- Plug of a small oil tank: it seals for transport, vents the tank in use after one turn, and shows the oil level when taken out.
- Depths from the cover's top face.
- The bush in the cover has an O-ring, 10 x 1.5, in a recess 13.2 across and 1.2 deep. Below it follow a plain 10.5 bore to 6.5 and an M10 x 1 thread to 13.
- Two 2 mm air holes enter the plain bore at 5.
- Full level at 18, low level at 23.
- A strainer stands in the tank below, its top at 33.
- A column 31 mm from the axis limits the head.
- Turned by gloved fingers, without tools. 300 a year.

Venting shapes the neck. Air comes in through the holes at 5 deep, so the thread may not fill the bore there. I leave a waist 8.5 across down to 6 and put the thread below it, to 13. One turn lifts the head 1 mm. The O-ring stands only 0.3 above its recess, so the head comes free and air passes.

Below the thread the screw carries on as a 5 mm dipstick, which fits through the bush. A groove 1.3 wide marks the full level at 18, and the tip at 23 is the low level. It ends 10 mm above the strainer.

The head is 19 across with a knurled rim 8 high, for gloved fingers, and covers the O-ring's recess.

All of it is round, so it is one turned part. Brass C360 cuts easily and runs well in a steel thread; chrome protects it.

The model, in build123d:

```python
"""Filler screw. Knurled on its rim. One turn lifts it off the O-ring, and the tank breathes past its waist."""

import math
from build123d import *

EDGE = 0.5
DRILL_POINT = 118
EXTRA_FINE = 1
BASE_H = 121
COVER_T = 3.04  # the stock sheet next to 3
COVER_Z = BASE_H
COVER_TOP = COVER_Z + COVER_T
FILLER_D, FILLER_H, FILLER_KNURL_H, FILLER_CROWN_D = 19, 10.5, 8, 18
FILLER_THREAD = 10
FILLER_WAIST = 4
FILLER_STUD = 9
OIL_FULL_Z, OIL_LOW_Z = 106, 101  # with the ram down; 35 mL of air stay over the oil, and the ram returns 24
DIPSTICK_D, MARK_D, MARK_W = 5, 4, 1.3  # its groove is at the full level and its tip at the low one
FILLER_CHAMFER, DIMPLE_D, DIMPLE_DEPTH = 0.7, 4, 1
UP = (0, 0, 1)
DOWN = (0, 0, -1)


def outline(points, at=(0, 0, 0), way=UP):
    corners = [Vector(p[0] / 2, p[1]) for p in points]
    path = []
    for k, (point, corner) in enumerate(zip(points, corners)):
        beside = corners[k - 1], corners[(k + 1) % len(corners)]
        path += [corner + (other - corner).normalized() * point[2] for other in beside] if len(point) > 2 else [corner]
    frame = Plane(origin=at, z_dir=way)
    with BuildSketch(Plane(origin=at, x_dir=frame.x_dir, z_dir=-frame.y_dir)) as half:
        Polygon(*path, align=None)
    return half.sketch


def stud(d, pitch, shoulder, length):
    """A male thread from its relief at the shoulder to its chamfered tip; a negative length points down."""
    root, step = d - 1.5 * pitch, math.copysign(pitch, length)
    return [(root, shoulder), (root, shoulder + 2 * step), (d, shoulder + 2.75 * step), (d, shoulder + length - 0.75 * step), (root, shoulder + length)]


def step(d, start, end):
    return [(d, start), (d, end)]


def point(d, depth):
    """The cone that a drill leaves beyond its full diameter."""
    return [(0, depth + d / 2 / math.tan(math.radians(DRILL_POINT / 2)))]


def bore(at, way, points):
    """Cuts a hole of that outline, (diameter, depth), into the part being built."""
    closed = [(0, points[0][1]), *points] + ([(0, points[-1][1])] if points[-1][0] else [])
    revolve(outline(closed, at, way), Axis(at, way), mode=Mode.SUBTRACT)


thread = stud(FILLER_THREAD, EXTRA_FINE, -FILLER_WAIST, -FILLER_STUD)
mark, tip = OIL_FULL_Z - COVER_TOP, OIL_LOW_Z - COVER_TOP
above, below = mark + MARK_W / 2, mark - MARK_W / 2
with BuildPart() as filler:
    revolve(outline([(0, FILLER_H), (FILLER_CROWN_D, FILLER_H, FILLER_CHAMFER), (FILLER_CROWN_D, FILLER_KNURL_H), (FILLER_D, FILLER_KNURL_H), (FILLER_D, 0, FILLER_CHAMFER),
                     (thread[0][0], 0), *thread[1:], *step(DIPSTICK_D, -FILLER_WAIST - FILLER_STUD, above), *step(MARK_D, above, below),
                     (DIPSTICK_D, below), (DIPSTICK_D, tip, EDGE), (0, tip)]), Axis.Z)
    bore((0, 0, FILLER_H), DOWN, step(DIMPLE_D, 0, DIMPLE_DEPTH) + point(DIMPLE_D, DIMPLE_DEPTH))

result = filler.part
```
